The tube of a sideways thruster tunnel through an underwater vehicle. z runs along the tunnel from the thruster housing's rear face.

- The hull's side plates have their inner faces at z -355 and 535; their mouths are 193 mm high.
- Two polypropylene flanges, 20 mm thick, hold the tube, centred at z -135 and 315.
- A propeller 186 mm across turns at z 172 to 208.
- Three steel posts, 16 mm across, stand inside at 60°, 180° and 300°. Each has M5 threads at z 85 and 101 and carries a third of 200 N of thrust, either way.
- At 0° a 10 mm cable leaves through the wall, and the 24 mm plug on its far end must pass too. The cable slides from z -70 to -82 as its near plug is drawn.
- The thruster comes out through a mouth.
- Sea water, -10 to 45 °C; 40 a year.

Standard polypropylene pipe, 200 mm outside with a 5 mm wall, gives a bore of 190 mm: 2 mm round the propeller, and just inside the 193 mm mouths. It welds to the flanges, floats and doesn't corrode.

It is sawn to 887 mm, so each end stops 1.5 mm short of a side plate. The flanges bend easily along the tube, so from 20 to 45 °C each half outgrows the aluminium frame by about 444 x 0.00325 = 1.4 mm and only just stays clear.

Six countersunk holes take M5 screws from outside into the posts. At 200 N they carry about 33 N each, little for a 5 mm wall. The cable needs 10 mm plus 12 mm of stroke, and its far plug 24 mm, so the hole is 30 mm, centred at z -76. Everything else is plain pipe, drilled in a jig.

CAD program (CadQuery, mm):

```python
"""Lateral liner."""

import math
import cadquery as cq

HULL_W = 890
HALF_W = HULL_W / 2
TUBE_D = 200
TUBE_WALL = 5
LATERAL_POD_X = -90
PLUG_STROKE = 12
BOOT_Z = -70
STRUT_Z = 135
STRUT_ANGLES = (60, 180, 300)
SPIDER_FOOT_T = 20
POST_L = 48
POST_SCREW_ZS = (8, 24)
MOTOR_WAY_D = 30
MOTOR_WAY_Z = BOOT_Z - PLUG_STROKE / 2  # the cable moves along its hole as the plug is drawn
CLEARANCE = {3: 3.4, 4: 4.5, 5: 5.5, 6: 6.6, 8: 9, 10: 11, 12: 13.5}

POST_Z = STRUT_Z - SPIDER_FOOT_T / 2 - POST_L
POST_SCREW_D = 5
LATERAL_REACH = HALF_W - 1.5  # it grows toward the side plates
LATERAL_LINER = (TUBE_D, -LATERAL_REACH - LATERAL_POD_X, LATERAL_REACH - LATERAL_POD_X)


def liner(d, z0, z1):
    r = d / 2
    body = (
        cq.Workplane("XY", origin=(0, 0, z0))
        .circle(r)
        .circle(r - TUBE_WALL)
        .extrude(z1 - z0)
    )

    # countersunk holes for each post's screws
    for angle in STRUT_ANGLES:
        x, y = math.cos(math.radians(angle)), math.sin(math.radians(angle))
        wall = cq.Plane(origin=(r * x, r * y, POST_Z), xDir=(0, 0, 1), normal=(x, y, 0))
        body = (
            body.copyWorkplane(cq.Workplane(wall))
            .pushPoints([(z, 0) for z in POST_SCREW_ZS])
            .cskHole(CLEARANCE[POST_SCREW_D], 2.24 * POST_SCREW_D, 90, depth=TUBE_WALL + 1)
        )

    # the motor cable's way through the wall
    return (
        body.copyWorkplane(cq.Workplane("YZ", origin=(r, 0, MOTOR_WAY_Z)))
        .hole(MOTOR_WAY_D, TUBE_WALL + 3)
    )


result = liner(*LATERAL_LINER)
```
